The left leg of a dancing toy is a lever that swings ±12.4° sideways. Measure from its hip axis, outward and up, at mid-swing. The hip is a 3.0 mm pin between lugs 14.2 mm apart. They hang from the gear case, whose flat underside lies about 4.2 mm above the hip axis and reaches 9.6 mm outward. A drive fork, 8.4 mm wide inside, holds a 2.0 mm pin 14 mm outward. The boot's fork, also 8.4 mm wide, holds a 2.0 mm pin 20.6 mm outward and 25.0 mm down. The boot must be able to roll ±11° and then be stopped by its socket walls, which stand 4 mm to each side of its centre, from 8 mm below that pin downward. The leg comes out through a slot 8.6 mm wide in the pelvis, whose inner end will be cut to suit it; the gap there should stay under 5 mm. The drive asks 60 N mm at the hip, but a child may pull 70 N sideways at the floor, 36 mm below the ankle pin. It is seen from the front. 200,000 a year.

The child's pull governs, not the dance. Just below the pelvis it bends the leg with 70 × 49 = 3,430 N mm. The shank is 7.6 mm wide and 8 mm deep, and with its pocket this gives about 48 MPa. ABS would fail there. Acetal yields near 65 MPa and also runs on the steel pins without bushes, so I mould it in acetal. The margin is modest and must be tested.

Solid acetal this thick would sink and cool slowly. The leg is therefore hollowed from behind and keeps a smooth 2.4 mm front.

At the hip a hub 14 mm long steadies the leg fore and aft. The shank's 8 mm depth leaves 0.3 mm on each side of the pelvis slot. A ramp on the inner side fills the slot's end as the leg swings out, and also serves as its inner stop. The top is dipped to clear the gear case at full outward swing, and meets it just past that as the outer stop. Below the ankle pin a tapered tail, 10.6 mm long, meets the socket's walls at 11° each way.

CAD program (CadQuery, mm):

```python
"""Leg strut left."""

import math
import cadquery as cq


def sin(degrees):
    return math.sin(math.radians(degrees))


def cos(degrees):
    return math.cos(math.radians(degrees))


def tan(degrees):
    return math.tan(math.radians(degrees))


FRONT = -1
REAR = 1
DRAFT = 0.6
AXLE_D = 2
LEG_LENGTH = 32.4
LEG_SPLAY = 39.5
LEG_LEVER = 14
LEG_DEPTH = 8
LEG_FACE = 2.4
LEG_TOP = [(-3.6, 2.6, 3), (3, 3.2), (10.3, 1.95), (12.6, 3.2), (19, 3.2, 1), (19.2, -4.5, 20)]
LEG_RAMP = [(13.3, -11.6, 3), (10.6, -9.2, 1), (5.5, -10.2), (3.9, -10.8, 0.5)]                      # it keeps the gap in the pelvis under 5 mm
LEG_POCKETS = [[(4.4, 0.6, 0.8), (2.2, -3.6, 0.8), (5, -8, 0.8), (9.2, -7.2, 0.8), (9.8, -0.2, 0.8)],
               [(12, -3.2, 0.8), (11.6, -6.8, 0.8), (15.3, -10.6, 2), (18.2, -22, 0.8), (21.5, -21.6, 0.8), (17, -4.6, 2), (16.8, -3.2, 0.8)]]
STRUT_WIDTH, STRUT_LEAN = 7.6, 14
HIP_PIN_D = 3
HIP_HUB_D = 6.4
HIP_HUB_HALF = 7
ANKLE_STOPS = (-11, 11)
TAIL_LENGTH = 10
STOP_GAP = 4


def outline(points, y, grow=0.0):
    """The wire round corners (x, z) or (x, z, radius), moved outward by grow."""
    flat = [cq.Vector(p[0], p[1]) for p in points]
    sense = 1 if sum(a.cross(b).z for a, b in zip(flat, flat[1:] + flat[:1])) > 0 else -1
    corners = []
    for k, p in enumerate(flat):
        a, b = (p - flat[k - 1]).normalized(), (flat[(k + 1) % len(flat)] - p).normalized()
        p = p + cq.Vector(a.y + b.y, -a.x - b.x) * (sense * grow / (1 + a.dot(b)))
        turn = math.atan2(a.cross(b).z, a.dot(b))
        if len(points[k]) > 2:
            radius = max(points[k][2] + grow * math.copysign(1, turn * sense), 0.1)
            leg, rise = radius * math.tan(abs(turn) / 2), radius * (1 / math.cos(turn / 2) - 1)
            corner = [p - a * leg, p + (b - a).normalized() * rise, p + b * leg]
        else:
            corner = [p]
        corners.append([(q.x, q.y) for q in corner])
    wire = cq.Workplane("XZ", origin=(0, y, 0)).moveTo(*corners[0][0])
    for k, corner in enumerate(corners):
        if k > 0:
            wire = wire.lineTo(*corner[0])
        if len(corner) > 1:
            wire = wire.threePointArc(corner[1], corner[2])
    return wire.close().val()


def prism(points, start, end, draft):
    """The outline drawn out along y from start to end, narrowing by the draft angle."""
    return cq.Solid.makeLoft([outline(points, start), outline(points, end, -abs(end - start) * tan(draft))], True)


def turned(profile, at=(0, 0)):
    """A profile of (radius, y), revolved about the line along y through at."""
    return cq.Workplane("XY", origin=(at[0], 0, at[1])).polyline(profile).close().revolve(360, (0, 0, 0), (0, 1, 0))


def polar(radius, angle, centre=(0, 0)):
    return centre[0] + radius * cos(angle), centre[1] + radius * sin(angle)


def bore(d, start, end, at, lead=0.3):
    """A hole along y with a lead-in at each end."""
    return turned([(0, start), (d / 2 + lead, start), (d / 2, start + lead), (d / 2, end - lead), (d / 2 + lead, end), (0, end)], at)


ANKLE = polar(LEG_LENGTH, LEG_SPLAY - 90)                              # from the hip


def strut_outline():
    """The leg seen from the front. Each corner of its tail meets a wall of the boot's socket."""
    x, z = ANKLE
    tail = [(x + way * STOP_GAP * cos(roll) + TAIL_LENGTH * sin(roll), z + way * STOP_GAP * sin(roll) - TAIL_LENGTH * cos(roll)) for way, roll in zip((1, -1), ANKLE_STOPS)]
    outer, inner = ((*polar(way * STRUT_WIDTH / 2, STRUT_LEAN, ANKLE), 6) for way in (1, -1))
    return [*LEG_TOP, outer, *tail, inner, *LEG_RAMP]


def strut_pockets():
    """The leg is smooth in front, and hollow from behind."""
    x, z = ANKLE
    tail = [(x - 1.6, z - 2.8, 0.5), (x - 0.8, z - 7.8, 0.5), (x + 0.8, z - 7.8, 0.5), (x + 1.6, z - 2.8, 0.5)]
    return [prism(pocket, LEG_DEPTH / 2 + 0.1, LEG_FACE - LEG_DEPTH / 2, 1) for pocket in (*LEG_POCKETS, tail)]


def make_leg_strut_left():
    front, rear = (prism(strut_outline(), 0, side * LEG_DEPTH / 2, DRAFT) for side in (FRONT, REAR))
    hub_end = HIP_HUB_D / 2 - HIP_HUB_HALF * tan(DRAFT)
    hub = turned([(0, -HIP_HUB_HALF), (hub_end, -HIP_HUB_HALF), (HIP_HUB_D / 2, 0), (hub_end, HIP_HUB_HALF), (0, HIP_HUB_HALF)])
    strut = cq.Workplane(obj=front).union(rear, clean=False).union(hub, clean=False)
    for pocket in strut_pockets():
        strut = strut.cut(pocket, clean=False)
    holes = (((0, 0), HIP_PIN_D, HIP_HUB_HALF), ((LEG_LEVER, 0), AXLE_D, LEG_DEPTH / 2), (ANKLE, AXLE_D, LEG_DEPTH / 2))
    for at, d, half in holes:
        strut = strut.cut(bore(d + 0.15, -half, half, at), clean=False)
    return strut


result = make_leg_strut_left()
```
